Eight of these rollers carry a tracked machine of 545 kg on its rubber belts, which makes 1,600 a year. Measured from the roller's middle along its axle, the belt's flat running face reaches 46 mm to each side, and two rows of guide horns, 18 mm high, stand on it with their outer flanks at 28 mm. The axle lies 60 mm above that face. The roller turns on two 6204 bearings, 47 mm across and 14 wide, with inner faces at 24 mm; a shaft seal of 47 x 7 mm sits outside each. A loose tube, 26 mm across, lies between the bearings and must stay near the centre until the axle is pushed through. The roller runs between walls 96 mm apart. One roller may take 2.7 kN, in mud and grit.

The horns pass under the middle, so the roller has two rims of 120 mm diameter joined by a waist. The rims begin about 31 mm from the middle at the tread, 3 mm clear of the horns, and the waist is 60 mm in diameter, which leaves 12 mm over the horns' tips. The overall width of 90 mm leaves 3 mm to each wall.

Turned from solid, this would start as 8 kg of bar. At 1,600 a year I have it sand cast in iron, upright, with a ring core for the waist. The ends are dished, leaving rims that taper from 8 mm to 7 mm at their ends, on webs that thin from 7 mm at the hub to 6.2 mm at the rim, and the waist's flanks have 2 degrees of draft.

Treads, ends and bore are then turned. Each seat is 21 mm deep, for bearing and seal together, and ends at a shoulder. The hub keeps 6.5 mm round it. A web in the middle, 6 mm wide with a 27 mm bore, holds up the loose tube.

CAD program (CadQuery, mm):

```python
"""Bottom roller."""

import math
import cadquery as cq

ROLLER_D = 120
WHEEL_W, WAIST_W, HUB_D, DRAFT = 90, 60, 60, 2
ROLLER_RIM, ROLLER_WEB = 8, 7
BEARING_W = 14
BEARING_OUT = 38  # from the wheel's middle to each bearing's outer face
BEARING_IN = BEARING_OUT - BEARING_W
SEAT_D = 46.98
SHOULDER_D = 41
GUIDE_D, GUIDE_W = 27, 6  # a web in the wheel's middle, which centres the bearing tube for the axle


def wheel_bore(seat):
    """(radius, z) of one half, from the mouth inward: the lead-in, the seat of seal and bearing, their shoulder, and the web."""
    end, r = WHEEL_W / 2, seat / 2
    return [(r + 0.6, end), (r, end - 1), (r, BEARING_IN), (SHOULDER_D / 2, BEARING_IN), (SHOULDER_D / 2, GUIDE_W / 2), (GUIDE_D / 2, GUIDE_W / 2)]


def bearing_room(seat):
    """The roller's bore, alike from both ends."""
    half = [(0, WHEEL_W / 2), *wheel_bore(seat)]
    points = [(r, -z) for r, z in half] + half[::-1]
    return cq.Workplane("XZ").polyline(points).close().revolve(360, (0, 0, 0), (0, 1, 0))


def lean(height):
    return height * math.tan(math.radians(DRAFT))


def roller_section(stock=0):
    """Two dished rims on a waist that clears the track's horns; the casting has that much stock on its treads and ends."""
    end, inner, rim, hub = WHEEL_W / 2, WAIST_W / 2, ROLLER_D / 2, HUB_D / 2
    dish, slope = inner + ROLLER_WEB, 1 / (end - inner - ROLLER_WEB)
    tread = [(rim + 1.3 * stock, inner + lean(rim + stock - hub)), (rim + stock, end + stock)] if stock else [(rim, inner + lean(rim - hub)), (rim, end - 1), (rim - 1, end)]
    half = [(hub, inner), *tread, (rim - ROLLER_RIM + 1 + slope * stock, end + stock), (rim - ROLLER_RIM, dish), (hub + 1, dish),
            (hub - slope * stock, end + stock), (0, end + stock)]
    points = [(r, -z) for r, z in half[::-1]] + half
    return (
        cq.Sketch()
        .polygon(points + points[:1])
        .vertices()
        .filter(lambda v: round(abs(v.Center().y), 6) in (inner, dish))
        .fillet(3)
        .reset()
    )


roller = (
    cq.Workplane("XZ")
    .placeSketch(roller_section())
    .revolve(360, (0, 0, 0), (0, 1, 0))
    .cut(bearing_room(SEAT_D))
)

result = roller
```
